An optical read head looks up at a turning disc inside a motor's hub, and this part holds the head's circuit board. Heights are from the machine bed. The disc is 50 mm across with its face at 20; the head is 7 mm radially, 10 mm across and 4 mm high, sits at radius 22 on the +x side, and needs 2 mm to the disc.

The hub's bore is 54 mm. Three notches 8 mm wide, at 45°, 165° and 285°, have their ceilings at 18, with M3 threads at radius 32. The board hangs below, with its upper face at 14, and has slots for two M2.5 screws at radius 21.5, 78° to either side of the head, for setting it. A 33 mm nut turns in the middle. The load is a few grams, but the head must not move. We build 800 a year.

The head has to keep its place against the disc's track, so the bracket is centred by the hub: a ring of 53.92 mm in the 54 mm bore. Three ears, 7.92 mm wide, reach to radius 36 and screw up against the notch ceilings, which set its height.

Hub and board set the thickness. With the ceiling at 18 and the board at 14 it is 4 mm, and that also gives the M2.5 screws enough thread. A 12 mm gap in the ring lets the head through with 1 mm at each side. The bore of 35 mm clears the turning nut by 1 mm.

Beside each ear a 3.6 mm wide relief clears the corner where the notch meets the hub's bore. It is milled from 6061-T6 flat bar, which at 800 a year needs no special tool, then tumbled and black anodised.

CAD program (CadQuery, mm):

```python
"""Encoder bracket. z = 0 is its lower face, against the board, 14 mm above the machine bed."""

from math import cos, radians, sin
import cadquery as cq

CLEARANCE = {2.5: 2.9, 3: 3.4, 5: 5.5}
SLIP = 0.04
BRACKET_T = 4
BRACKET_ID = 35
BRACKET_GAP = 12
BRACKET_EAR_W, BRACKET_EAR_R, BRACKET_RELIEF_W = 8, 36, 3.6
ENCODER_SCREW_R = 21.5
ENCODER_SCREW_ANGLES = (-78, 78)
HUB_ID = 54
HUB_PCD = 64
EAR_ANGLES = (45, 165, 285)                               # of the encoder bracket


def polar(r, angle):
    return r * cos(radians(angle)), r * sin(radians(angle))


EAR_SPOTS = [polar(HUB_PCD / 2, a) for a in EAR_ANGLES]
ENCODER_SPOTS = [polar(ENCODER_SCREW_R, a) for a in ENCODER_SCREW_ANGLES]


def bracket_blank():
    """A pilot ring with three ears. Beside each ear a relief clears the corner of the hub's notch."""
    ear_w = BRACKET_EAR_W - 2 * SLIP
    ear = (
        cq.Workplane("XY")
        .box(BRACKET_EAR_R, ear_w, BRACKET_T, centered=(False, True, False))
        .edges("|Z")
        .fillet(2)
    )
    reliefs = (
        cq.Workplane("XY")
        .pushPoints([(HUB_ID / 2, side * (ear_w / 2 + BRACKET_RELIEF_W / 2)) for side in (-1, 1)])
        .slot2D(2 + BRACKET_RELIEF_W, BRACKET_RELIEF_W)
        .extrude(BRACKET_T)
    )
    blank = cq.Workplane("XY").circle((HUB_ID - 2 * SLIP) / 2).extrude(BRACKET_T)
    for angle in EAR_ANGLES:
        blank = blank.union(ear.rotate((0, 0, 0), (0, 0, 1), angle))
        blank = blank.cut(reliefs.rotate((0, 0, 0), (0, 0, 1), angle))
    return blank


read_head_gap = cq.Workplane("XY").box(HUB_ID, BRACKET_GAP, BRACKET_T, centered=(False, True, False))

bracket = (
    bracket_blank()
    .faces(">Z")
    .workplane(origin=(0, 0, 0))
    .hole(BRACKET_ID)
    .cut(read_head_gap)      # for the read head
    .pushPoints(EAR_SPOTS)
    .hole(CLEARANCE[3])
    .pushPoints(ENCODER_SPOTS)
    .hole(2.5)
)

result = bracket
```
